This piece joins a gripper to a robot's tool flange and houses its drive; 50 a year. The flange follows ISO 9409-1-50-4-M6: four M6 threads on a 50 mm circle, a recess of 31.5 mm, 5 mm deep, and a 6 mm dowel hole on the same circle midway between two threads. At the other end comes a lid, 75 mm across, with a 61.96 mm spigot 1.5 mm long and M3 screws at 34.2 mm radius, 55° and 125° either side of one axis, which runs square to the dowel hole's radius. The drive hangs from the lid and reaches 30 mm below its joint face: 46 mm in diameter, but 38 mm over the last 6 mm. Its 4 mm cable leaves sideways through an 8 mm bush, 110° anticlockwise from the dowel hole as seen from the lid. The gripper and its object, 6 kg together, act up to 130 mm from the flange.

The housing is a round cup, turned from 6061 bar so that both spigot fits run true.

Towards the flange, a 31.46 mm spigot, 3 mm long, centres it in the recess and a pressed 6 mm dowel fixes the angle. The M6 screws go in from inside. Their heads stand 6 mm above the floor at 20 to 30 mm radius, just in the room that the drive's narrow end leaves.

The floor is 5 mm thick. With 1 mm of air under the 30 mm drive, the cup is 36 mm deep. The load bends the joint with 59 N × 130 mm = 7.7 N m, which puts 2 × 7.7 / (4 × 0.025) = 154 N on the worst screw.

The bore is 62 mm for the lid's spigot, and the outside is 75 mm like the lid. That leaves a 6.5 mm wall, enough for M3 threads in its middle. The cable's hole sits 24 mm up, beside the drive.

The part in CadQuery (millimetres):

```python
"""Gripper cup."""

from math import cos, radians, sin
import cadquery as cq

PLAY = 0.04
PRESS = 0.02
LEAD_IN = 0.5
TOOL_BOLT_R = 25
TOOL_RECESS_R = 15.75
GRIP_R = 37.5
GRIP_CUP = 36
GRIP_FLOOR, GRIP_ROOM_R, GRIP_SCREW_R = 5, 31, 34.2
PITCH = {2: 0.4, 2.5: 0.45, 3: 0.5, 4: 0.7, 5: 0.8, 6: 1, 8: 1.25, 10: 1.5, 16: 1.5, 20: 1.5}
CLEAR = {2: 2.4, 2.5: 2.9, 3: 3.4, 4: 4.5, 5: 5.5, 6: 6.6, 8: 9, 10: 11}


def turned(points):
    return cq.Workplane("XZ").polyline(points).close().revolve(360, (0, 0), (0, 1))


def polar(r, angle):
    return r * cos(radians(angle)), r * sin(radians(angle))


def tapped(size, depth, beyond=3):
    """A coarse thread's hole, down from the origin; the core hole goes so many pitches beyond the threads."""
    pitch = PITCH[size]
    r = (size - pitch) / 2
    end = depth + beyond * pitch
    return turned([(0, 0), (size / 2, 0), (size / 2, -depth), (r, -depth), (r, -end), (0, -end - 0.6 * r)])


def cup_outside():
    pilot = TOOL_RECESS_R - PLAY / 2
    return [(pilot - LEAD_IN, -3), (pilot, LEAD_IN - 3), (pilot, 0), (GRIP_R - 1, 0), (GRIP_R, 1), (GRIP_R, GRIP_CUP)]


def cup_inside():
    return [(GRIP_ROOM_R + LEAD_IN, GRIP_CUP), (GRIP_ROOM_R, GRIP_CUP - LEAD_IN), (GRIP_ROOM_R, GRIP_FLOOR), (0, GRIP_FLOOR)]


cup = turned([(0, -3), *cup_outside(), *cup_inside()])

floor = cq.Workplane("XY", origin=(0, 0, GRIP_FLOOR))
bolts = floor.polarArray(TOOL_BOLT_R, 45, 360, 4).circle(CLEAR[6] / 2).extrude(-(GRIP_FLOOR + 1))
pin = floor.center(0, -TOOL_BOLT_R).circle((6 - PRESS) / 2).extrude(-(GRIP_FLOOR + 1))
cup = cup.cut(bolts).cut(pin)

palm_screw = tapped(3, 8)
for angle in (55, 125, 235, 305):
    cup = cup.cut(palm_screw.translate((*polar(GRIP_SCREW_R, angle), GRIP_CUP)))

inlet = cq.Workplane("YZ", origin=(GRIP_R, 0, 24)).circle(8 / 2).extrude(-8)
cup = cup.cut(inlet.rotate((0, 0, 0), (0, 0, 1), 20))

result = cup
```
